- Task: feeds an upright riser pipe from a spray pipe that passes in front of it, and holds the riser's lower end.
- Datum: the spray pipe's axis. The pipe is stainless, 12 mm across, with a 4 mm hole facing rearward.
- Riser: its solid stainless foot, 16 mm across with an 8 mm bore up its middle, has its axis 26 mm behind the datum. A side hole can be drilled in it to suit.
- A fan's plate stands 38 mm behind the datum, only 4 mm from the riser. No spanner fits there.
- Flow: 1.2 L/min at up to 20 bar.
- Load: a branch pulls the riser with 50 N halfway up. The riser is held again 263 mm higher.
- 60 a year, in wet crop spray.

With no room for a spanner, a screwed fitting is out, and a short welded tube remains. It is turned from 8 mm stainless 304 bar and drilled 4 mm through. At 1.2 L/min the liquid moves at 1.6 m/s, so the bore needn't be larger.

Between the two pipes' surfaces there are 12 mm. One end is coped to the 12 mm pipe and wraps 1.4 mm round it. The other stands 3.5 mm inside the riser's foot, whose wall is 4 mm, so it is located before welding and doesn't block the bore. That makes 16.9 mm in all.

The branch's pull bends the riser between its two holds. At the stub that is at most 3/16 x 50 x 263 = 2.5 Nm. An 8 mm bar with a 4 mm bore has 47 mm³, which gives 52 MPa. The thick wall is there for this, not for the pressure.

The model, in build123d:

```python
"""Riser stub."""

from functools import cache
from build123d import *

X = Vector(1, 0, 0)
CUT = Mode.SUBTRACT
ARCH_Y = 492
ARCH_D = 12
BOSS_BORE = 4
RISER_D = 16
RISER_Y = 518


def rod(d, a, b, mode=Mode.ADD):
    way = Vector(b) - Vector(a)
    add(Solid.make_cylinder(d / 2, way.length, Plane(a, z_dir=way)), mode=mode)


def holes(d, way, points, reach=9):
    """Holes along way, reach to either side of each point."""
    add([Solid.make_cylinder(d / 2, 2 * reach, Plane(Vector(p) - way * reach, z_dir=way)) for p in points], mode=CUT)


STUB_D, STUB_COPE, STUB_SINK = 8, 1.4, 3.5  # how deep it is coped, and how far it stands in the foot
STUB_L = RISER_Y - ARCH_Y - (ARCH_D + RISER_D) / 2 + STUB_SINK


@cache
def make_riser_stub():
    """Coped to a spray pipe, which runs along x, and welded between it and its riser's foot: the fan's plate leaves no room there for a spanner.
    z runs rearward from the spray pipe's surface, 6 mm behind its axis."""
    with BuildPart() as stub:
        rod(STUB_D, (0, 0, -STUB_COPE), (0, 0, STUB_L))
        Hole(BOSS_BORE / 2)
        holes(ARCH_D, X, [(0, 0, -ARCH_D / 2)])
    return stub.part


result = make_riser_stub()
```
